While a vacuum pump is in store, dust must stay out of its outlet. The cover is lifted off by hand when the pump is installed.

- It goes on a round steel flange, 225 mm outside, facing up, with a 0.5 chamfer at its edge.
- The flange's face has a 153 bore and bolt holes; all should be covered.
- Two water fittings stand beside the flange. The nearest begins 8.8 mm below the flange's face, at radius 114.
- It carries no pressure and must not scratch the sealing face.
- It should lift off without tools.
- No press dies; 60 a year.

A shallow cap that drops over the flange needs no fastener, and its rim keeps it from sliding off. I spin it from 1.5 mm aluminium 3003-H14: a round former is cheap, and the metal is soft enough to spin and to spare the steel face.

The inside is 227 across, which leaves 1 mm all round the 225 flange so that it lifts off freely. The rim comes down 8 mm and stops just above the nearest water fitting. The inner corner has a 1.5 radius, so the sheet follows the former without a sharp fold. The top is flat and closed, covering the bore and every bolt hole.

The model, in CadQuery:

```python
"""Foreline cover."""

import cadquery as cq

COVER_T = 1.5  # sheet thickness
FORE_D = 225

t = COVER_T
r = FORE_D / 2 + 1  # inside of the skirt

result = (
    cq.Workplane("XZ")
    # The inside of a spun piece, from its centre to its rim.
    .moveTo(0, 0)
    .lineTo(r - t, 0)
    .tangentArcPoint((t, -t), relative=True)
    .lineTo(r, -8)
    # and back along the outside
    .lineTo(r + t, -8)
    .lineTo(r + t, -t)
    .tangentArcPoint((-2 * t, 2 * t), relative=True)
    .lineTo(0, t)
    .close()
    .revolve(360, (0, 0, 0), (0, 1, 0))
)
```
